The base carries a palletizing robot's arm on its pedestal and gets washed down; 500 a year. Datum: waist axis at the mounting face, X forward, Z up, mm.

- Pedestal: four M24 at X −230/110, Y ±250; Ø35 sleeves, 9 high, round the rear pair.
- Gearbox output: Ø320, seated at Z 210; twelve M16 from below on Ø250 (0, 120, 240°, each ±8° and ±24°); Ø10 dowel at X 95; oil drains through its Ø140 bore, round the cable sleeve.
- Cable sleeve: Ø96; Ø130 flange at Z 180, four M6 on Ø116, at 45°.
- Board box: 204×504 body, 65 deep below a 247×547 flange resting at Z 170, X −467; M6 at ±115/±85, ±115/±250, 0/±265.
- Connector plate: 440×124, rear, centred Z 85; M6 at ±70/±53, ±208/±53; M8 earth stud beside it.
- Stop pin: Ø50, radius 290, down to Z 218; stop it just past ±165° from front. Ø10 mastering pin at X −280.

Loads: 12 kN m tilting, 7 kN m drive torque; in a crash the stop pin bends at about 150 kN, and the lug must stand that.

The tilting moment has to get from a Ø320 seat into four bolts. Over the shorter bolt spacing it gives 12,000 / 0.34 = 35 kN, shared by two M24.

Ductile iron, sand-cast, makes this as one shell with 14 mm walls, open below so that one core forms the inside and the screws can be reached. It is 1,007 long and 640 wide, with a round nose. A round turret rises to Z 215 and takes the output in a recess 5 deep. The feet are 36 thick at the bolts and lie in open pockets, where a wrench reaches the nuts. Wash water runs from these pockets through the clamp holes into a hollow under each foot. The pedestal's plate closes the hollow from below, and without a way out the water would stand some 100 deep, over the nuts. So a groove 10 wide and 5 deep in the mounting face leads from each hollow to the outside at X −60. The spotfaces lie 3 lower than the clamp holes' mouths and don't drain; once the nuts are tight, the fitter fills the ring round each washer with sealant.

The stop lug stands at the rear, at X −290, with a rib under it. It rises to Z 255, so it overlaps the pin by 37, and its 82 width stops the waist at about 167° each way. At drive peak it takes 7,000 / 0.29 = 24 kN. The crash's 150 kN sizes it: at the lug's top, 70 above the deck, that gives 150,000 × 70 / (54 × 82² / 6) = 174 MPa at the root, where common ductile iron yields at 250.

A drilled passage leads oil from under the gearbox to a plug on the turret's side. The board box drops through a 210 × 510 opening onto a milled ledge.

The part in build123d (millimetres):

```python
"""Base."""

import math
from collections import namedtuple
from functools import cache
from build123d import *

DRAFT, STOCK, LEAD_IN = 1.2, 3, 0.8
PILOT_FIT = 0.02
PITCH = {4: 0.7, 5: 0.8, 6: 1, 8: 1.25, 10: 1.5, 12: 1.75, 16: 2, 20: 2.5, 24: 3}
CLEARANCE = {4: 4.5, 5: 5.5, 6: 6.6, 8: 9, 10: 11, 12: 13.5, 16: 17.5, 20: 22, 24: 26}
CLAMP_HOLE = 6.6  # holds a large casting on the mill's table
DOWEL_HOLE = 10.3
MASTER_PIN = 10
WAIST_MASTER = -280
Reducer = namedtuple("Reducer", "output hub race body flange bore length case rim ring circle bolt out_circle out_bolt crank sun gears")
WAIST_REDUCER = Reducer(output=320, hub=310, race=350, body=370, flange=440, bore=140, length=100, case=(10, 100), rim=(58, 90), ring=14,
                        circle=410, bolt=12, out_circle=250, out_bolt=16, crank=118, sun=150, gears=(102, 116))
ARM_REDUCER = Reducer(output=245, hub=235, race=268, body=284, flange=325, bore=0, length=108, case=(8, 120), rim=(90, 115), ring=16,
                      circle=304, bolt=12, out_circle=190, out_bolt=16, crank=66, sun=30, gears=(110, 122))
WRIST_REDUCER = Reducer(output=125, hub=118, race=146, body=160, flange=190, bore=0, length=62, case=(7, 70), rim=(41, 63), ring=8,
                        circle=175, bolt=8, out_circle=58, out_bolt=10, crank=38, sun=22, gears=(64, 72))
SPIGOT = 5
SLEEVE_SEAL = (95, 120, 12)
BASE_FRONT, BASE_REAR, BASE_HALF, BASE_DRAFT = 385, -622, 320, 2
BAY_TOP, BASE_TOP, BASE_CEILING, FOOT, BASE_WALL = 185, 215, 180, 36, 14
FOOT_X, FOOT_Y, GUIDE_SLEEVE = (-230, 110), 250, 35
BAY_X, BAY, BAY_LEDGE, BAY_RIM = -467, (250, 550), 170, 20
PANEL, PANEL_Z, PANEL_RIM = (440, 124), 88, 18
STOP_RADIUS = 290
STOP_LUG_TOP = 255


def polar(radius, angle):
    return radius * math.cos(math.radians(angle)), radius * math.sin(math.radians(angle))


def ring(d, count, start=0.0):
    return [polar(d / 2, start + 360 * k / count) for k in range(count)]


def grid(xs, ys):
    return [(x, y) for x in xs for y in ys]


def pair(v):
    return -v, v


def spots(place, points, z=0.0):
    return [place * Pos(x, y, z) for x, y in points]


CENTRE = [(0, 0)]
FLIP = Rot(180, 0, 0)
ALONG = Rot(0, 90, 0)


def over(z, x=0.0, y=0.0):
    return Pos(x, y, z)


def under(z, x=0.0, y=0.0):
    return Pos(x, y, z) * FLIP


def output_bolts(unit):
    spread = {WAIST_REDUCER: (-24, -8, 8, 24), ARM_REDUCER: (-16, 0, 16), WRIST_REDUCER: (-30, 30)}[unit]
    return [p for turn in spread for p in ring(unit.out_circle, 3, turn)]


def output_dowel(unit):
    return [(50 if unit is WRIST_REDUCER else unit.out_circle / 2 - 30, 0)]


def outline(*nodes):
    """A face, anticlockwise round circles (x, y, r) and corners (x, y, 0, fillet)."""
    runs = []
    for a, b in zip(nodes, nodes[1:] + nodes[:1]):
        way = Vector(b[:2]) - Vector(a[:2])
        out = way.normalized().rotate(Axis.Z, -math.degrees(math.acos((a[2] - b[2]) / way.length)))
        runs.append([Vector(a[:2]) + out * a[2], Vector(b[:2]) + out * b[2], out.rotate(Axis.Z, 90)])
    for k, node in enumerate(nodes):
        if len(node) == 4:
            back = node[3] * math.tan(math.radians(runs[k - 1][2].get_angle(runs[k][2])) / 2)
            runs[k - 1][1] -= runs[k - 1][2] * back
            runs[k][0] += runs[k][2] * back
    edges = []
    for k, (start, end, _) in enumerate(runs):
        if (start - runs[k - 1][1]).length > 1e-6:
            edges.append(Edge.make_tangent_arc(runs[k - 1][1], runs[k - 1][2], start))
        edges.append(Edge.make_line(start, end))
    return Face(Wire(edges))


def rounded(*corners):
    """A face through corners (x, y, fillet)."""
    return outline(*[(x, y, 0, r) for x, y, r in corners])


def panel(x0, y0, x1, y1, r):
    return rounded((x0, y0, r), (x1, y0, r), (x1, y1, r), (x0, y1, r))


def disc(x, y, r):
    return Face(Wire.make_circle(r, Plane((x, y, 0))))


def slab(face, z0, z1, r=0.0, draft=DRAFT):
    """The face drawn both ways from the parting, with draft and rounded edges."""
    with BuildPart() as body:
        for z in filter(None, (z0, z1)):
            extrude(face if z > 0 else -face, abs(z), taper=draft)
        if r:
            fillet([e for z in filter(None, (z0, z1)) for e in body.edges().filter_by_position(Axis.Z, z - 0.01, z + 0.01)], r)
    return body.part


def spun(face, place=Pos()):
    """A section (radius, height) turned about Z, and placed."""
    with BuildPart() as body:
        revolve(Plane.XZ * face, Axis.Z)
    return place * body.part


Cut = namedtuple("Cut", "kind place points d depth rough pitch through", defaults=(0, 0, False))


def faced(place, size, points=CENTRE, stock=STOCK, hollow=0):
    return Cut("face", place, points, size, stock, hollow)


def recess(place, size, depth, rim):
    return Cut("recess", place, CENTRE, size, depth, rim)


def seat(place, d, depth, points=CENTRE, cored=0):
    return Cut("seat", place, points, d, depth, cored)


def drilled(place, d, depth, points=CENTRE, through=True):
    return Cut("drill", place, points, d, depth, through=through)


def reamed(place, d, depth, points=CENTRE, through=False):
    """An H7 hole; over 25 across it is ground."""
    return Cut("ream", place, points, d, depth, through=through)


def tapped(place, d, depth, points=CENTRE, through=False, pitch=0):
    return Cut("tap", place, points, d, depth, pitch=pitch or PITCH[d], through=through)


def spotfaced(place, d, height, points=CENTRE):
    return Cut("spot", place, points, d, height)


def pilot_hole(cut):
    """Diameter and full depth of the drill for a hole, or of the one that goes before a tap or reamer."""
    if cut.kind == "drill":
        return cut.d, cut.depth + 0.5
    if cut.kind == "tap":
        return round(cut.d - cut.pitch + 0.01, 1), cut.depth + 3 * cut.pitch
    return round(cut.d) - (0.2 if cut.d <= 13 else 0.5), cut.depth + 0.6


def swept(cut):
    """The room that one cut clears."""
    if isinstance(cut.d, tuple):
        w, h = cut.d
        face = panel(-w / 2, -h / 2, w / 2, h / 2, 12 if cut.kind == "recess" else 0)
        return Solid.extrude(face, (0, 0, cut.depth + 1))
    r, deep = cut.d / 2, -cut.depth
    if cut.kind in ("face", "spot"):
        points = [(0, 0), (r, 0), (r, cut.depth + 1), (0, cut.depth + 1)]
    elif cut.kind == "spigot":
        points = [(r, deep), (cut.rough / 2, deep), (cut.rough / 2, 0), (r - LEAD_IN, 0), (r, -LEAD_IN)]
    elif cut.kind == "seat":
        points = [(0, deep), (r, deep), (r, -LEAD_IN), (r + LEAD_IN, 0), (0, 0)]
    else:
        mouth = [(r, -0.5), (r + 0.5, 0), (0, 0)] if cut.kind == "ream" else [(r, 0.5), (0, 0.5)]
        points = [(0, deep), (r, deep), *mouth]
        if not cut.through:
            core, full = pilot_hole(cut)
            points[:1] = [(0, -full - 0.3 * core), (core / 2, -full), *[(core / 2, deep)] * (core < cut.d)]
    return spun(rounded(*[(x, z, 0) for x, z in points]))


def machine(cuts):
    for cut in cuts:
        with Locations(*spots(cut.place, cut.points)):
            add(swept(cut), mode=Mode.SUBTRACT)


def core_out(cores):
    for core in cores:
        add(core, mode=Mode.SUBTRACT)


def flat(face, thick, cuts=(), window=None):
    with BuildPart() as body:
        extrude(face, thick)
        if window:
            extrude(window, thick, mode=Mode.SUBTRACT)
        machine(cuts)
    return body.part


def centred(w, h, r, less=0.0):
    return panel(less - w / 2, less - h / 2, w / 2 - less, h / 2 - less, r)


FOOT_BOLTS = grid(FOOT_X, pair(FOOT_Y))
GUIDED_BOLTS = FOOT_BOLTS[:2]
SLEEVE_BOLTS = ring(116, 4, 45)
BAY_BOLTS = grid(pair(BAY[0] / 2 - 10), (-250, -85, 85, 250)) + grid([0], pair(BAY[1] / 2 - 10))
PANEL_BOLTS = grid((-208, -70, 70, 208), pair(PANEL[1] / 2 - 9))
REAR_FACE = Pos(BASE_REAR, 0, -STOCK) * Rot(0, BASE_DRAFT, 0) * Plane((0, 0, PANEL_Z), (0, -1, 0), (-1, 0, 0)).location
BASE_CLAMPS = [drilled(over(FOOT + STOCK), CLAMP_HOLE, FOOT + 2 * STOCK, grid((-172, -60, 52), pair(FOOT_Y)))]
DRAIN, DRAIN_RADIUS, DRAIN_WELL = Rot(0, 0, -60), 204, 64  # the waist's oil leaves through the carrier's bore
DRAIN_PLUG = DRAIN * over(BASE_CEILING, DRAIN_RADIUS) * Rot(0, -DRAFT, 0) * over(20) * ALONG
EARTH_STUD = REAR_FACE * Pos(-255, 0)
NOSE_HOLE = over(131, 345)
BASE_CUTS = [
    faced(under(0, (BASE_FRONT + BASE_REAR) / 2), (BASE_FRONT - BASE_REAR + 4, 2 * BASE_HALF + 4)),
    faced(under(5, sum(FOOT_X) / 2), (10, 40), grid([0], pair(305)), stock=5),  # grooves that drain the hollows under the feet
    faced(under(BASE_CEILING), 290, hollow=85),
    seat(under(BASE_CEILING), SLEEVE_SEAL[0] + 1, 5, cored=85),
    seat(under(0), GUIDE_SLEEVE, 10, GUIDED_BOLTS),
    tapped(under(BASE_CEILING), 6, 14, SLEEVE_BOLTS),
    faced(over(BASE_TOP), 384, hollow=85),
    seat(over(BASE_TOP), WAIST_REDUCER.output + PILOT_FIT, SPIGOT, cored=85),
    seat(over(BASE_TOP - SPIGOT), SLEEVE_SEAL[0] + 1, BASE_TOP - BASE_CEILING, cored=85),
    drilled(over(BASE_TOP - SPIGOT), CLEARANCE[16], BASE_TOP - BASE_CEILING, output_bolts(WAIST_REDUCER)),
    drilled(over(BASE_TOP - SPIGOT), DOWEL_HOLE, 11, output_dowel(WAIST_REDUCER), through=False),
    reamed(over(STOP_LUG_TOP, WAIST_MASTER), MASTER_PIN, 15),
    recess(over(BAY_LEDGE, BAY_X), BAY, BAY_TOP - BAY_LEDGE, BAY_RIM),
    tapped(over(BAY_LEDGE, BAY_X), 6, 12, BAY_BOLTS),
    spotfaced(over(FOOT), 50, STOCK, FOOT_BOLTS),
]
BASE_HOLES = [drilled(over(FOOT), CLEARANCE[24], FOOT, FOOT_BOLTS), tapped(REAR_FACE, 6, BASE_WALL + 1, PANEL_BOLTS, through=True),
              tapped(EARTH_STUD, 8, BASE_WALL + 1, through=True), drilled(DRAIN_PLUG, 14.5, DRAIN_RADIUS - DRAIN_WELL + 2, through=False), tapped(DRAIN_PLUG, 16, 16, pitch=1.5),
              drilled(DRAIN * over(BASE_TOP - SPIGOT, DRAIN_WELL), 10, 10, through=False), tapped(NOSE_HOLE, 16, BASE_WALL + 4, through=True)]


def base_plan(less=0.0):
    rear, half = BASE_REAR + less, BASE_HALF - less
    return outline((rear, -half, 0, 28), (BASE_FRONT - BASE_HALF, 0, half), (rear, half, 0, 28))


def foot_plan(y, r):
    return outline((FOOT_X[0], y, r), (FOOT_X[1], y, r))


def base_slope(drop=0.0):
    """All that lies over the deck, which falls from the bay to the nose."""
    side = rounded((-700, BAY_TOP - drop, 0), (-260, BAY_TOP - drop, 400), (420, 122 - drop, 0), (420, 300, 0), (-700, 300, 0))
    return Solid.extrude(Plane.XZ.offset(-400) * side, (0, -800, 0))


@cache
def base_skin():
    with BuildPart() as skin:
        add(over(-STOCK) * slab(base_plan(), 0, 200, draft=BASE_DRAFT))
        add(base_slope(), mode=Mode.SUBTRACT)
        fillet([e for e in skin.edges() if e.bounding_box().min.Z > 100 and not (e.geom_type == GeomType.LINE and -400 < e.center().X and abs(e.center().Y) < 1)], 12)
        add(spun(rounded((0, 100, 0), (296, 100, 0), (290, 140, 20), (192, 196, 16), (188, BASE_TOP + STOCK, 0), (0, BASE_TOP + STOCK, 0))))
        add(over(150, -STOP_RADIUS) * slab(centred(54, 82, 12), 0, STOP_LUG_TOP - 150, 6))  # the waist's stop lug
        add(DRAIN * over(BASE_CEILING, DRAIN_RADIUS - 16) * slab(centred(32, 40, 6), 0, 34, 2))
        for y in pair(FOOT_Y):
            add(over(220) * slab(foot_plan(y, 44), FOOT + STOCK - 220, 0, 8, BASE_DRAFT), mode=Mode.SUBTRACT)
    return skin.part


@cache
def base_cores():
    with BuildPart() as room:
        add(over(-STOCK) * slab(base_plan(BASE_WALL), 0, 200, draft=BASE_DRAFT))
        add(base_slope(BASE_WALL), mode=Mode.SUBTRACT)
        add(spun(rounded((0, 90, 0), (280, 90, 0), (276, 130, 12), (190, BASE_CEILING - STOCK, 12), (0, BASE_CEILING - STOCK, 0))))
        for y in pair(FOOT_Y):
            extrude(over(-10) * foot_plan(y * 1.1, 80), 240, mode=Mode.SUBTRACT)
        extrude(over(BAY_LEDGE - 20, BAY_X - 20) * centred(BAY[0] + 64, 2 * BASE_HALF, 10), 40, mode=Mode.SUBTRACT)
        extrude(over(125, -STOP_RADIUS) * centred(22, 2 * BASE_HALF, 0), 70, mode=Mode.SUBTRACT)  # the rib under the stop lug
    hatch = over(140, BAY_X) * slab(centred(*BAY, 14, BAY_RIM), 0, 80)
    arches = [over(-10, sum(FOOT_X) / 2, y) * slab(centred(264, 86, 20), 0, 33, 8) for y in pair(FOOT_Y)]
    return [room.part, over(150) * slab(disc(0, 0, 44), 0, 100), hatch, REAR_FACE * over(-30) * flat(centred(*PANEL, 10, PANEL_RIM), 50), *arches]


with BuildPart() as base:
    add(base_skin())
    core_out(base_cores())
    machine(BASE_CLAMPS + BASE_CUTS + BASE_HOLES)

result = base.part
```
